Air reaches a robot vacuum's blower from a duct lying above it. The joint between the two must hold 18 kPa of suction without passing the blower's vibration on to the duct.

- Blower: flat top with an inlet of 28 mm diameter; the flat is about 59 mm across.
- Duct: flat underside, round end of 44 mm diameter, with a 30 mm hole on the same axis.
- The two faces lie 2 mm apart and parallel.
- The duct is lowered onto the blower at assembly and stays there.
- Filtered, dry air; 300,000 a year.

Two flat faces with a fixed gap call for a flat ring, and foam keeps the blower from touching the duct. Cut from 3 mm sheet, it is squeezed to 2 mm, by a third. That leaves enough travel to take up the height tolerances of blower and duct. The foam must be a soft closed-cell one, such as EPDM: open cells squeezed by only a third would still let air through.

The inside is 30 mm, the same as the duct's hole, so the ring does not narrow the air's way. The outside is 42 mm, 1 mm inside the duct's round end, so the foam is backed over its whole width of 6 mm. A steel-rule die cuts such a ring in one stroke. A moulded rubber ring would need a tool and would be stiffer between the two parts.

The model, in CadQuery:

```python
"""Fan gasket."""

import cadquery as cq

outer = 42
inner = 30
thick = 3

result = cq.Workplane("XY").circle(outer / 2).circle(inner / 2).extrude(thick)
```
